Behind its leaning tube a pool cleaner carries a small round weight, and this part holds it there and is the bumper that meets walls and steps. Measured out from the tube's axis, and along it from a point 67 mm below the tube's lower end, 3.5 × 16 mm screws enter bosses at 186 mm along, 47.5 mm out, and at 557 mm along, 44 mm out; the weight's centre is at 277 mm along, 96 mm out, and its two halves, 59.5 mm across, close on a 3 mm thick ledge from either side. A blade on the tube, 2.5 mm thick and 47 mm long, points at the weight and can take side load from 30 N knocks; expect sun, chlorine, rough plaster and 30,000 pieces a year.

A bumper should bend and rub without cracking, which suits HDPE. The band is 16 mm wide and 4.2 mm thick, and runs in one smooth curve from the upper screw to the weight, so that nothing catches on a step. Its tail bends into a foot at the lower screw. The band's thickness leaves 11.8 mm of each screw for the tube.

The weight sits in a rim 69 mm across and 22 mm wide, with the 3 mm ledge in its middle for the two halves to close on. A slot 48 mm long, which its draft widens from 3.3 mm at the rim's bore to 3.7 mm on the tube's side, takes the tube's blade with 0.4 to 0.6 mm of play a side, so a side knock goes into the blade and doesn't twist the band at its screws.

I mould it on edge, so that the whole curve lies in the parting plane. Pins core the 3.9 mm screw holes and a slide the slot.

The part in CadQuery (millimetres):

```python
"""Strap."""

import math
import cadquery as cq

WALL = 2.5
DRAFT = 1
PLAY = 0.25  # running play between mouldings, a side
CLEAR_D = 3.9
POD_AT = 277
POD_Y = 96
POD_D = 69
POD_W = 22
POD_RIM = 4.6
POD_LEDGE = 1.5
BLADE_W = 47
BLADE_Y = 82
STRAP_W, STRAP_T = 16, 4.2
STRAP_SCREW_AT, STRAP_FOOT_Y = 557, 44
TAIL_SCREW_AT, TAIL_FOOT_Y, FOOT_END = 186, 47.5, 8
STRAP_SEATS = [(0, STRAP_FOOT_Y, STRAP_SCREW_AT), (0, TAIL_FOOT_Y, TAIL_SCREW_AT)]
STRAP_PATH = [(108, 306), (91, 324), (74, 343), (57, 368), (46, 398), (43, 428), (48, 466), (52, 505), (STRAP_FOOT_Y + STRAP_T / 2, 550)]
TAIL_BEND, TAIL_ANGLE, TAIL_L = (TAIL_FOOT_Y + STRAP_T / 2, 200), 41, 72


def tan(degrees):
    return math.tan(math.radians(degrees))


def turned(profile):
    """The solid that a closed list of (radius, height) sweeps about Z."""
    return cq.Workplane("XZ").polyline(profile).close().revolve(360, (0, 0), (0, 1))


def strap_edge(offset):
    """The curve that runs beside the strap's middle line in the Y-Z plane; a positive offset lies away from the tube."""
    middle = cq.Edge.makeSpline([cq.Vector(*p) for p in STRAP_PATH], [cq.Vector(-1, 1).normalized(), cq.Vector(0, 1)])
    points = []
    for k in range(25):
        p, t = middle.positionAt(k / 24), middle.tangentAt(k / 24)
        points.append((p.x + t.y * offset, p.y - t.x * offset))
    return points


def blade_slot():
    width, height = WALL + 2 * PLAY + 0.1, BLADE_W + 2 * PLAY
    spread = 2 * POD_D * tan(0.6)
    return (
        cq.Workplane(cq.Plane((0, BLADE_Y + 6, POD_AT), (1, 0, 0), (0, -1, 0)))
        .rect(width, height)
        .workplane(offset=POD_D)
        .rect(width + spread, height + spread)
        .loft(ruled=True)
    )


bore, end = POD_D / 2 - POD_RIM, STRAP_SCREW_AT + FOOT_END


def band(x, half):
    outer, inner = strap_edge(half), strap_edge(-half)
    return (
        cq.Workplane("YZ", origin=(x, 0, 0))
        .spline(outer)
        .lineTo(outer[-1][0], end)
        .lineTo(inner[-1][0], end)
        .lineTo(*inner[-1])
        .spline(inner[-2::-1], includeCurrent=True)
        .close()
        .val()
    )


edge = STRAP_T / 2 - STRAP_W / 2 * tan(DRAFT)
strap = cq.Workplane(
    obj=cq.Solid.makeLoft([band(-STRAP_W / 2, edge), band(0, STRAP_T / 2), band(STRAP_W / 2, edge)], True)
)

# The tail bends into a foot behind the tube
bend_y, bend_z = TAIL_BEND
along_y, along_z = math.cos(math.radians(TAIL_ANGLE)), math.sin(math.radians(TAIL_ANGLE))
setback = 1.5 * STRAP_T * tan((90 - TAIL_ANGLE) / 2)
tail = (
    cq.Workplane("YZ")
    .moveTo(bend_y, TAIL_SCREW_AT - FOOT_END)
    .lineTo(bend_y, bend_z - setback)
    .tangentArcPoint((bend_y + setback * along_y, bend_z + setback * along_z), relative=False)
    .lineTo(bend_y + TAIL_L * along_y, bend_z + TAIL_L * along_z)
    .offset2D(STRAP_T / 2)
    .extrude(STRAP_W / 2, both=True, taper=DRAFT)
)
strap = strap.union(tail)

half = [(POD_D / 2 - 0.3, POD_W / 2 - 1), (POD_D / 2 - 1.3, POD_W / 2), (bore + 0.2, POD_W / 2), (bore, POD_LEDGE), (bore - 4, POD_LEDGE - 0.1)]
pod = (
    turned([(POD_D / 2, 0), *half, *[(r, -z) for r, z in half[::-1]]])
    .rotate((0, 0, 0), (0, 1, 0), 90)
    .translate((0, POD_Y, POD_AT))
)
strap = (
    strap.cut(cq.Workplane("YZ", origin=(0, POD_Y, POD_AT)).circle(bore + 1).extrude(POD_W / 2, both=True))
    .union(pod)
    .cut(blade_slot())
)

for seat in STRAP_SEATS:
    strap = strap.cut(cq.Workplane("XZ", origin=seat).circle(CLEAR_D / 2).extrude(1.5 * STRAP_T, both=True))

result = strap
```
